- Soft sealing face of a small helium poppet valve. Two valves in each pump, so 1,200 a year.
- Stem: 4.96 mm diameter, with a neck 4.7 mm across and 1 mm long just above a 9.5 mm head. The part sits in the neck, backed by the head, and goes on over the stem. On the way it crosses an O-ring groove, 3.4 mm across and 1.5 mm wide, 28 mm above the neck.
- Seat: flat bronze face round a 7 mm throat.
- Chamber round the head: 12 mm bore; gas must flow past.
- Closing force: up to 105 N, from 1.3 MPa across the valve and a spring.
- Closes 72 times a minute, 43 million times between overhauls.
- Dry helium near room temperature, no oil. Particles would spoil the refrigerator.

The disc must seal against plain bronze without oil and keep its shape under steady load. PCTFE does that; it creeps less than PTFE and is softer than the metal seat.

Bore and thickness follow the neck: 4.7 mm and 1 mm. The disc stretches by 0.26 mm to pass over the stem, then snaps in. Being thinner than the O-ring groove is wide, it would drop into that first, and the groove's edge could shave it. So a split filler ring, 3.4 mm inside, 4.96 mm outside and 1.4 mm wide, lies in the groove until the disc has passed, and is then taken out. The disc needs no glue or screw that could shed particles.

The outside is 9.5 mm, the same as the head, so the whole disc is backed by metal. It overlaps the 7 mm throat by 1.25 mm all round, which gives 32 mm² of contact: 105 / 32 = 3.3 MPa, low for this plastic. A larger disc would hang over the head and narrow the 1.25 mm gap to the chamber wall.

Both faces are flat and alike, so it fits either way up. It is turned from rod and parted off.

The model, in CadQuery:

```python
"""Seat disc. The soft face of a valve; it snaps into the neck of the stem."""

import cadquery as cq

STEM_HEAD = (9.5, 1.5)
STEM_NECK = (4.7, 1)


def sleeve(d, bore, length):
    return cq.Workplane("XY").circle(d / 2).circle(bore / 2).extrude(length)


result = sleeve(STEM_HEAD[0], *STEM_NECK)
```
